This is the part that birds see: the top of a scaring drone, shaped as a hawk with head, back and folded wings. Datum: hub centre, beak toward -x, z above ground.

It sits on a wall at z = 133 with outline (-108, ±35), (-86, ±55), (-63, ±78), (72, ±78), (104, ±52), corners 10 mm. Four M3 screws come up at (±34, ±70) and reach 5 mm past that seam.

Beneath it, a flight controller 44 x 38 mm reaches z = 173 at x = -18, and a receiver reaches z = 175 at x = -92. A deck tongue, 40 mm wide and with its top at z = 150, runs forward under the head to carry a camera mount, so the head stays open below. Under the tongue, at x = -108, the wall rises to z = 147.6 over a width of 52 mm and shuts the bay there. Behind x = -108 the bay must stay dry in showers, yet let warm air out at the rear.

Rotor discs of 241 mm radius turn about (±278, ±278) at head height. We need 60 a year.

A hooked beak, sunken eye sockets and an overhanging tail are undercuts in several directions. Thermoforming would need a tool, plus separate bosses and bulkhead. At sixty a year I print the whole bird in PA12 powder, in one piece, and paint it against rain.

The shell is nominally 2 mm thick and clears the rotor discs by about 40 mm at the head and 23 mm at the tail's upper corners, where the gap is least. The feathers are blind grooves 1.6 mm wide and half a wall deep, so they draw the wing without letting water in.

A skirt drops 2.5 mm outside the seam with 0.4 mm of play; it locates the canopy and sheds water past the joint. At the neck a 2 mm bulkhead closes the bay, with an opening 41.6 mm wide for the tongue. Warm air leaves by three slots, 50 x 2 mm, sheltered under the tail.

Bosses 9 mm high hold threaded inserts for the four screws.

CAD program (CadQuery, mm):

```python
"""Canopy. Hawk's head, back and folded wings in one closed shell; a bulkhead shuts the bay off from the open head."""

import math
import cadquery as cq

M3_INSERT = 4
INSERT_L = 6
ARM_Z = 115
PLATE_T = 2
CLAMP_H = 15
UPPER_Z = ARM_Z + CLAMP_H
TOP_Z = UPPER_Z + PLATE_T
SEAM_Z, WALL = 133, 2
HUB_W = 78
HUB_REAR = 104
NECK_X = -108
PLAN = [(NECK_X, 35), (-86, 55), (-63, HUB_W), (72, HUB_W), (HUB_REAR, 52)]  # half of the seam's outline
PLAN_R = 10
COLUMN_D, COLUMN_Y, COLUMN_X = 8, 70, 34
CANOPY_SCREWS = [(i * COLUMN_X, j * COLUMN_Y) for i in (-1, 1) for j in (-1, 1)]
SKIRT_T, SKIRT_DROP, SKIRT_RISE, SHELL_PLAY = 1.2, 2.5, 4, 0.4  # the canopy's drip edge laps over the shell
CANOPY = [(-193, 156, 4, 6, 159, 5, 164, 166, 0), (-184, 152, 9, 12, 158, 12, 169, 174, 0.3),
          (-172, 151, 15, 19, 158, 19, 175, 180, 0.6), (-155, 151, 23, 26, 158, 24, 178, 186, 0.5),
          (-135, 145, 29, 31, 156, 26, 180, 190, 0.2), (-110, 132, 35, 37, 152, 29, 179, 191, 0),
          (-86, 131, 55, 51, 150, 34, 177, 190, 0), (-63, 131, 76, 66, 149, 42, 175, 188, 0.4),
          (-40, 131, 78, 72, 148, 49, 174, 186, 0.9), (20, 131, 78, 75, 143, 55, 168, 181, 1),
          (68, 131, 78, 76, 139, 57, 167, 176, 1), (104, 131, 53, 57, 140, 57, 169, 172, 1),
          (142, 131, 44, 47, 141, 55, 172, 166, 1)]
CANOPY_SECTIONS, THROAT_X = 36, -162
TAIL = [(SEAM_Z - 3, 101, 102), (180, 122, 152)]  # height; x of the transom in the middle and at the wings
TAIL_W = 62
BEAK = [(-168, 159, 0, 7, 15), (-182, 159, 0, 8.5, 13), (-194, 158, 10, 7, 9), (-203, 156, 35, 5.5, 6),
        (-208, 152, 62, 4, 4), (-211, 147, 82, 2.8, 2.8), (-212, 142, 92, 1.3, 1.3)]  # x, z, droop, half height, half width
SOCKET_AT, SOCKET_SIZE, SOCKET_TURN = (-168, 24, 167), (19, 8, 6), (0, -12, 20)
EYE_AT, EYE_D = (-163, 17.5, 167), 10
NOSTRIL_AT, NOSTRIL_D = (-192, 8.5, 162), 3.5
FEATHERS = [(-18, 168, 36, -9), (-14, 163, 40, -9), (-12, 158, 36, -8), (26, 163, 36, -3), (29, 158, 38, -4), (30, 153, 40, -5),
            (70, 162, 40, 1), (73, 157, 40, 0), (75, 152, 38, -1), (74, 147, 34, -2)]  # blind grooves: x, z, length, slope
FEATHER_W, BOSS_H = 1.6, 9
GRILLE_Z, GRILLE_W = (143, 149, 155), 50  # air outlet in the tail
POST_L = 16
DECK_Z = TOP_Z + POST_L
TONGUE_W = 40
DECK_TOP = DECK_Z + PLATE_T
GIMBAL_X = -137


def turned(point, degrees):
    """A point of the plan, turned about the origin."""
    c, s = math.cos(math.radians(degrees)), math.sin(math.radians(degrees))
    return point[0] * c - point[1] * s, point[0] * s + point[1] * c


def whole(half):
    """An outline from its +y half."""
    return [(x, -y) for x, y in half] + half[::-1]


def even(rows, count):
    """Rows at even steps of x, on curves that pass through the given ones and never overshoot them."""
    rates = [[(v - u) / (b[0] - a[0]) for u, v in zip(a, b)] for a, b in zip(rows, rows[1:])]
    slopes = [rates[0], *([2 * p * q / (p + q) if p * q > 0 else 0 for p, q in zip(a, b)] for a, b in zip(rates, rates[1:])), rates[-1]]
    out = []
    for i in range(count):
        x = rows[0][0] + (rows[-1][0] - rows[0][0]) * i / (count - 1)
        k = min(sum(r[0] <= x for r in rows) - 1, len(rows) - 2)
        h = rows[k + 1][0] - rows[k][0]
        t = (x - rows[k][0]) / h
        out.append([(1 + 2 * t) * (1 - t) ** 2 * a + t * (1 - t) ** 2 * h * p + t * t * (3 - 2 * t) * b + t * t * (t - 1) * h * q
                    for a, b, p, q in zip(rows[k], rows[k + 1], slopes[k], slopes[k + 1])])
    return out


def canopy_section(x, rim_z, rim_w, hem_w, hem_z, shoulder_w, shoulder_z, crown_z, crease):
    """Rim, hem, shoulder and crown, joined by curves that meet smoothly or in a crease."""
    rim, hem = cq.Vector(x, rim_w, rim_z), cq.Vector(x, hem_w, hem_z)
    shoulder, crown = cq.Vector(x, shoulder_w, shoulder_z), cq.Vector(x, 0, crown_z)
    skirt, flank, back = (hem - rim).normalized(), (shoulder - hem).normalized(), (crown - shoulder).normalized()
    blend = lambda own, other: (own * (1 + crease) + other * (1 - crease)).normalized()
    curve = lambda a, leave, arrive, b: [a, a + leave * ((b - a).Length / 3), b - arrive * ((b - a).Length / 3), b]
    sides = [curve(rim, skirt, blend(skirt, flank), hem), curve(hem, blend(flank, skirt), blend(flank, back), shoulder)]
    top = curve(shoulder, blend(back, flank), cq.Vector(0, -1, 0), crown)
    other = lambda points: [cq.Vector(p.x, -p.y, p.z) for p in points[::-1]]
    over = cq.Edge.makeSpline([shoulder, crown, *other([shoulder])], [top[1] - top[0], other(top)[3] - other(top)[2]])
    return cq.Wire.assembleEdges([*(cq.Edge.makeBezier(c) for c in sides), over,
                                  *(cq.Edge.makeBezier(other(c)) for c in sides[::-1]), cq.Edge.makeLine(*other([rim]), rim)])


def canopy_body(wall=0):
    """The canopy's outer body; with a wall, the room in it, open below."""
    rows = even(CANOPY, CANOPY_SECTIONS)
    if wall:
        inner = []
        for before, row, after in zip(rows, rows[1:], rows[2:]):
            inset = [wall * math.hypot(1, (b - a) / (after[0] - before[0])) for a, b in zip(before, after)]
            brow = max(0, (GIMBAL_X - row[0]) / 3)  # stock behind the eye sockets
            x, rim_z, rim_w, hem_w, hem_z, shoulder_w, shoulder_z, crown_z, crease = row
            inner.append((x, rim_z - wall, rim_w - inset[2] * 1.1, hem_w - inset[3] * 1.1 - brow * 0.8, hem_z - 0.3 * wall,
                          shoulder_w - inset[5] * 0.8 - brow * 1.5, shoulder_z - inset[6] * 0.9, crown_z - inset[7], crease))
        rows = [row for row in inner if row[0] > THROAT_X - 5]
    return cq.Workplane(obj=cq.Solid.makeLoft([canopy_section(*row) for row in rows]))


def behind_tail(shift):
    """All that lies behind the hollow, overhanging transom."""
    outlines = [
        cq.Workplane("XY", origin=(0, 0, z))
        .moveTo(wing + shift, -TAIL_W)
        .threePointArc((middle + shift, 0), (wing + shift, TAIL_W))
        .lineTo(wing + shift + 5, 2 * TAIL_W)
        .lineTo(220, 2 * TAIL_W)
        .lineTo(220, -2 * TAIL_W)
        .lineTo(wing + shift + 5, -2 * TAIL_W)
        .close()
        .val()
        for z, middle, wing in TAIL
    ]
    return cq.Workplane(obj=cq.Solid.makeLoft(outlines, True))


def drip_edge():
    """Skirt round the seam, which locates the canopy and sheds its water outside the shell."""
    skirt = cq.Solid.makeLoft([plan(PLAN, -SHELL_PLAY - SKIRT_T, SEAM_Z - SKIRT_DROP),
                               plan(PLAN, -SHELL_PLAY - SKIRT_T, SEAM_Z + SKIRT_T),
                               plan(PLAN, 2 * WALL, SEAM_Z + SKIRT_RISE)], True)
    shell = cq.Solid.extrudeLinear(plan(PLAN, -SHELL_PLAY, SEAM_Z), [], cq.Vector(0, 0, -SKIRT_DROP))
    behind_neck = cq.Workplane("YZ", origin=(NECK_X + 2 * WALL, 0, SEAM_Z)).rect(400, 400).extrude(400)
    return cq.Workplane(obj=skirt).cut(cq.Workplane(obj=shell)).intersect(behind_neck)


def plan(half, inset, z):
    """A rounded outline of the hub."""
    outline = cq.Workplane("XY", origin=(0, 0, z)).polyline(whole(half)).close().offset2D(-inset, "intersection").val()
    face = cq.Face.makeFromWires(outline)
    return face.fillet2D(PLAN_R - inset, face.Vertices()).outerWire()


above_seam = cq.Workplane("XY", origin=(0, 0, SEAM_Z)).rect(800, 400).extrude(100)
part = canopy_body().cut(behind_tail(0)).intersect(above_seam)

beak = []
for x, z, droop, half_height, half_width in BEAK:
    way = turned((-1, 0), droop)
    across = cq.Plane(origin=(x, 0, z), xDir=(0, 1, 0), normal=(way[0], 0, way[1]))
    beak.append(cq.Workplane(across).ellipse(half_width * 1.01, half_height).val())
part = part.union(cq.Workplane(obj=cq.Solid.makeLoft(beak)))

ball = cq.Workplane("XY").sphere(1).rotate((0, 0, 0), (0, 1, 0), 90).val()
a, b, c = SOCKET_SIZE
socket = cq.Workplane(obj=ball.transformGeometry(cq.Matrix([[a, 0, 0, 0], [0, b, 0, 0], [0, 0, c, 0]])))
for side in (-1, 1):
    at = lambda p: (p[0], side * p[1], p[2])
    part = (
        part.cut(
            socket.rotate((0, 0, 0), (0, 1, 0), SOCKET_TURN[1])
            .rotate((0, 0, 0), (0, 0, 1), side * SOCKET_TURN[2])
            .translate(at(SOCKET_AT))
        )
        .union(cq.Workplane("XY", origin=at(EYE_AT)).sphere(EYE_D / 2))
        .cut(cq.Workplane("XY", origin=at(NOSTRIL_AT)).sphere(NOSTRIL_D / 2))
    )

half_wall = canopy_body(WALL / 2)
feathers = cq.Workplane("XZ", origin=(0, HUB_W + 5, 0))
for x, z, length, slope in FEATHERS:
    feathers = feathers.moveTo(x, z).slot2D(length, FEATHER_W, slope)
part = part.cut(feathers.extrude(2 * (HUB_W + 5)).cut(half_wall))

part = part.union(drip_edge())
part = part.cut(canopy_body(WALL).cut(behind_tail(-1.5 * WALL)))

neck_at = (NECK_X - SHELL_PLAY, 0, SEAM_Z + SHELL_PLAY)
tongue = (
    cq.Workplane("YZ", origin=neck_at)
    .rect(TONGUE_W + 4 * SHELL_PLAY, DECK_TOP + SHELL_PLAY - SEAM_Z, centered=(True, False))
    .extrude(-WALL)
)
bulkhead = (
    cq.Workplane("YZ", origin=neck_at)
    .rect(2 * HUB_W, HUB_W, centered=(True, False))
    .extrude(-WALL)
    .cut(tongue)
)
part = part.union(bulkhead.intersect(half_wall))

bosses = cq.Workplane("XY", origin=(0, 0, SEAM_Z))
for x, y in CANOPY_SCREWS:
    r, flank_y = COLUMN_D / 2, y + math.copysign(6, y)
    bosses = (
        bosses.moveTo(x + r, y)
        .lineTo(x + r, flank_y)
        .lineTo(x - r, flank_y)
        .lineTo(x - r, y)
        .threePointArc((x, y - math.copysign(r, y)), (x + r, y))
        .close()
    )
part = part.union(bosses.extrude(BOSS_H).intersect(half_wall))
part = part.cut(
    cq.Workplane("XY", origin=(0, 0, SEAM_Z))
    .pushPoints(CANOPY_SCREWS)
    .circle(M3_INSERT / 2)
    .extrude(INSERT_L + 1.5)
)

part = part.cut(
    cq.Workplane("YZ", origin=(HUB_REAR - 5, 0, 0))
    .pushPoints([(0, z) for z in GRILLE_Z])
    .slot2D(GRILLE_W, WALL)
    .extrude(30)
)

result = part
```
